At each end of its stroke, a 15 g piston meets a brass cap at up to 400 mm/s and is then held there by up to 55 N of air. For a moment, the magnets that stop the slider outside the tube press the piston on with some 54 N more. Design the cushion between them, 6,000 a year.

It sits on the piston's neck, 4.5 mm in diameter and 1 mm long, between a flat face 9.2 mm across and a 5.6 mm head that it has to pass over. The cap's flat face reaches from 7.1 to 9.5 mm diameter, and air enters through the hole in its middle. The tube's bore is 10 mm.

Mind the restart: the piston must move off at 1.8 bar against some 9 N of friction. Temperature is -10 to 60 °C, with grease about.

The awkward case is the restart. If the cushion sealed against the cap, 1.8 bar would act only on the 7.1 mm hole and give 7 N, less than the friction. On the full bore it gives 14 N. So a channel 1 mm wide and 0.3 deep runs across each face and lets air out to the rim. Even if no air gets under the 22 mm² that still rests on the cap, 1.8 bar then acts on 56 mm² and gives 10 N. That moves the piston off with about 1 N to spare, and once it has left the cap it has the full 14 N. With one on both faces, the bumper can go on either way round.

It is a flat ring, 9 x 4.5 x 1 mm, that fills the neck and stays 0.5 mm clear of the bore. Beside the channel about 22 mm² rests on the cap, so 55 N presses with 2.5 MPa. While the slider stops, 109 N presses with 5 MPa for a moment, which moulded urethane also bears.

Going over the 5.6 head stretches the hole by 24%. Injection-moulded urethane takes that, springs back and holds itself on, without glue. The gate is on the rim, away from both working faces.

The model, in CadQuery:

```python
"""Bumper. A channel across each face lets the air out to the rim; it goes on either way round."""

import cadquery as cq

BORE = 10
BUMPER_D, BUMPER_T, CHANNEL_W, CHANNEL_DEPTH = 9, 1, 1, 0.3
NECK_D = 4.5


def flat_ring(outside, bore, thickness):
    return cq.Workplane("XY").circle(outside / 2).circle(bore / 2).extrude(thickness)


bumper = (
    flat_ring(BUMPER_D, NECK_D, BUMPER_T)
    .cut(cq.Workplane("XY").rect(CHANNEL_W, BORE).extrude(CHANNEL_DEPTH))
    .cut(
        cq.Workplane("XY", origin=(0, 0, BUMPER_T))
        .rect(BORE, CHANNEL_W)
        .extrude(-CHANNEL_DEPTH)
    )
)

result = bumper
```
